In a robot arm the forearm leaves the elbow joint at a right angle, and this hollow piece makes the turn. Datum: the joint's axis, at the joint's mating face.

- Joint side: a flange with a pilot 84 in diameter and 6 high. Ten M4 screws on a 98 circle, the first at 18 degrees from the forearm's direction, must stand in this piece. Each reaches 7.2 into it. A radial M3 screw, 3.2 from the face, fixes the angle. It stands at 72 degrees from the forearm's direction, counter-clockwise as one looks at this piece's face.
- Forearm side: a tube of 68 x 3, its axis 45 from the face. It begins 66.6 from the joint's axis. Two 4 mm pins cross it at 77, parallel to the joint's face.
- Four bus wires pass through without sharp edges.
- Peak bending 200 N m.
- Damp air and plant sap; 100 a year.

A curved passage cannot be bored from solid, and a die is too dear for 100 a year. A sand casting in A356 with one bent core gives skin and passage together. Only the ends are machined; the outside is painted against damp and sap.

Round sections shrink from 112 mm at the joint to 70 mm at the tube, so the outside runs smoothly from one neighbour to the other. The cast passage starts at 72 mm, widens to 82 in the bend and ends at 52, and stays rounded for the wires. Left plain, its two rims, at the recess floor and at the spigot's end, would be sharp and could chafe them, so both are rounded by 1 mm. At the floor the cast wall leans back behind the rim. The mouth is therefore first bored to a taper, 76 mm wide at the floor, which meets the cast wall at a blunt angle.

The wall is thick where screws need it. At the joint it starts at 20 mm, of which the 84 mm recess leaves 14 to hold ten M4 threads, 8.7 deep. In the bend it thins to about 6.5 mm.

A spigot, 61.7 mm in diameter and 22 long, enters the tube's 62 mm bore with room for adhesive. At 200 N m it sees 18 MPa. Its pin holes are reamed after machining.

CAD program (FreeCAD, mm):

```python
"""Elbow."""

import math
import FreeCAD as App
import Part
from FreeCAD import Vector

ELBOW_OFFSET = 121.5
FORE_TUBE_D = 68
TUBE_WALL = 3
TUBE_LAP = 22
PIN_D = 4
ELBOW_L = 66
SEAM_SCREWS, SEAM_START, LOCATOR_ANGLE, LOCATOR_DEPTH = 10, 18, 72, 3.2
SPIGOT = 6
BOND = 0.3


class Large:
    """Joints 1 to 3. z runs from the output to the cap."""
    m = 4
    d, branch_d = 118, 112
    out, lip, pcd, pilot = 76.5, 4, 98, 84
    seam_screw, seam_washer = 12, 0.8


PITCH = {2: 0.4, 2.5: 0.45, 3: 0.5, 4: 0.7, 5: 0.8, 6: 1, 8: 1.25, 10: 1.5, 14: 2, 16: 1, 22: 1, 25: 1.5}
TAP_DRILL = {2: 1.6, 2.5: 2.05, 3: 2.5, 4: 3.3, 5: 4.2, 6: 5, 8: 6.8, 10: 8.5}
X, Y, Z = Vector(1, 0, 0), Vector(0, 1, 0), Vector(0, 0, 1)


def ring_of(d, count, start=0):
    return [(d / 2 * math.cos(a), d / 2 * math.sin(a)) for a in (math.radians(start + 360 * k / count) for k in range(count))]


def rod(d, start, end, origin=Vector(0, 0, 0), way=Z):
    return Part.makeCylinder(d / 2, end - start, origin + way * start, way)


def tapped(m, depth, at):
    """Blind threads up into the face at z = 0, each with its tap drill's run-out."""
    holes = []
    for x, y in at:
        holes.append(rod(m, 0, depth, Vector(x, y, 0)))
        holes.append(rod(TAP_DRILL[m], 0, depth + 2.5 * PITCH[m], Vector(x, y, 0)))
    return holes


def seam_screws(j):
    return ring_of(j.pcd, SEAM_SCREWS, SEAM_START)


def socket(j):
    """The face that takes a flange: pilot recess, screw circle and locating thread."""
    lead_in = Part.makeCone((j.pilot + 1) / 2, j.pilot / 2, 0.5)
    recess = lead_in.fuse(rod(j.pilot, 0.5, SPIGOT + 0.5))
    threads = tapped(j.m, j.seam_screw - j.lip - j.seam_washer + 1.5, seam_screws(j))
    # the radial locating screw; its angle is counted looking into the socket
    angle = math.radians(LOCATOR_ANGLE)
    way = Vector(math.cos(angle), -math.sin(angle), 0)
    locator = rod(3, j.pilot / 2 - 1, j.d / 2 + 2, Vector(0, 0, LOCATOR_DEPTH), way)
    return [recess] + threads + [locator]


FORE_LAP_D = FORE_TUBE_D - 2 * TUBE_WALL - BOND
ELBOW_RISE = ELBOW_OFFSET - Large.out
ELBOW_FAN = (62, 6)  # the elbow's round sections fan out from this point
ELBOW_ROWS = [(0, 6, 118, 26, 98), (15, 5.5, 115, 21, 102), (30, 5, 106, 16, 98), (45, 4.6, 95.5, 14, 89), (60, 4.3, 85, 13, 78), (75, 4.1, 77, 13, 69), (90, 4, 74, 13, 65)]
ELBOW_END = Vector(0, 0, ELBOW_RISE)
MOUTH, MOUTH_L, RIM_R = (76, 72), 8, 1  # taper bored behind the recess floor, where the cast wall leans back; radius of the passage's two rims


def elbow_loft(inside):
    sections = []
    for turn, *reach in ELBOW_ROWS:
        near, far = reach[2:] if inside else reach[:2]
        way = Vector(-math.cos(math.radians(turn)), 0, math.sin(math.radians(turn)))
        centre = Vector(ELBOW_FAN[0], 0, ELBOW_FAN[1]) + way * ((near + far) / 2)
        section = Part.Wire([Part.makeCircle((far - near) / 2, Vector(0, 0, 0), Z, a, a + 90) for a in range(0, 360, 90)])
        section.Placement = App.Placement(centre, App.Rotation(Y, turn))
        sections.append(section)
    return Part.makeLoft(sections, True, False, False, 8)


def elbow_body():
    body = elbow_loft(False)
    body = body.fuse(rod(Large.branch_d, 0, ELBOW_FAN[1]))
    body = body.fuse(rod(FORE_TUBE_D + 2, ELBOW_FAN[0], ELBOW_L, ELBOW_END, X))
    body = body.fuse(rod(FORE_LAP_D, ELBOW_L, ELBOW_L + TUBE_LAP, ELBOW_END, X))
    return body.removeSplitter()


def elbow_room(prints=0):
    room = elbow_loft(True)
    room = room.fuse(rod(ELBOW_ROWS[0][4] - ELBOW_ROWS[0][3], -prints, ELBOW_FAN[1]))
    room = room.fuse(rod(ELBOW_ROWS[-1][4] - ELBOW_ROWS[-1][3], ELBOW_FAN[0], ELBOW_L + TUBE_LAP + prints, ELBOW_END, X))
    return room.removeSplitter()


elbow = elbow_body().cut(elbow_room(1))
for cutter in socket(Large):
    elbow = elbow.cut(cutter)
floor = SPIGOT + 0.5  # of the recess
elbow = elbow.cut(Part.makeCone(MOUTH[0] / 2, MOUTH[1] / 2, MOUTH_L, Vector(0, 0, floor)))
elbow = elbow.cut(rod(PIN_D, -FORE_TUBE_D, FORE_TUBE_D, Vector(ELBOW_L + TUBE_LAP / 2, 0, ELBOW_RISE), Y))
elbow = elbow.removeSplitter()

mouth_rim = min((e for e in elbow.Edges if abs(e.BoundBox.ZMin - floor) < 0.1 and abs(e.BoundBox.ZMax - floor) < 0.1), key=lambda e: e.Length)
spigot_rim = min((e for e in elbow.Edges if abs(e.CenterOfMass.x - ELBOW_L - TUBE_LAP) < 0.01), key=lambda e: e.Length)
elbow = elbow.makeFillet(RIM_R, [mouth_rim, spigot_rim])  # the bus wires pass both

result = elbow
Part.show(result)
```
